The last gear of a small gearbox is acetal and must drive a steel shaft that is hexagonal, 3 mm across flats. Pressed directly on so small a hexagon, the plastic would yield. Design the piece that goes between them.

The gear has a hexagonal socket, 10.1 mm across flats and 2.9 mm deep, with a 0.3 mm chamfer round its mouth. Take the socket's floor as datum. One flat of the socket is open over a width of 3.6 mm from 0.5 mm above the floor, with free space outside it. The face of the shaft's bearing is 4.3 mm above the floor and must not be rubbed hard.

Torque reaches 0.37 N·m in either direction when the motor is stalled. The piece must also fix its own position along the shaft, and it is fitted to the shaft before the gear is pushed over it. The gearbox runs dry, indoors, at 60 rpm. Quantity: 50,000 a year.

Torque should pass through flats, not through a screw. The outside is a 10 mm hexagon, so the acetal sees about 370 / (2 × 1.8 × 2.89²) = 12 MPa at its corners, over the length that the chamfers of hub and socket leave. The bore is a hexagon of 3.05 mm, which slides on the 3 mm shaft with little backlash.

An M3 set screw through the middle of one flat only stops the hub moving along the shaft. The wall there is about 3.5 mm, enough for seven turns of thread. A 4 mm screw stands 0.5 mm proud, in the socket's open side.

The length is 4.2 mm, which leaves 0.1 mm to the bearing. Both ends are chamfered, by 0.3 mm at the bore's flats and about 0.8 mm at the outer corners, so the hub enters the socket and the shaft enters the bore.

Free-machining brass suits this: slices of hexagon bar are turned, drilled, broached and tapped, and the outer flats need no cutting.

The model, in CadQuery:

```python
"""Gear hub."""

import math

import cadquery as cq

HUB_AF, HUB_L, HUB_BORE, HUB_CHAMFER = 10, 4.2, 3.05, 0.3
SET_SCREW_D = 3
SET_SCREW_AT = HUB_L / 2

AF_TO_CORNERS = 1 / math.cos(math.radians(30))

flat, bore = HUB_AF / 2, HUB_BORE / 2 + HUB_CHAMFER
chamfers = (
    cq.Workplane("XZ")
    .polyline([
        (bore, 0), (flat, 0), (flat + 1, 1), (flat + 1, HUB_L - 1),
        (flat, HUB_L), (bore, HUB_L), (bore - 1, HUB_L - 1), (bore - 1, 1),
    ])
    .close()
    .revolve(360, (0, 0, 0), (0, 1, 0))
)

set_screw = (
    cq.Workplane("XZ")
    .center(0, SET_SCREW_AT)
    .circle(SET_SCREW_D / 2)
    .extrude(-HUB_AF)
)

hub = (
    cq.Workplane("XY")
    .polygon(6, HUB_AF * AF_TO_CORNERS)
    .polygon(6, HUB_BORE * AF_TO_CORNERS)
    .extrude(HUB_L)
    .intersect(chamfers)
    .cut(set_screw)
)

result = hub
```
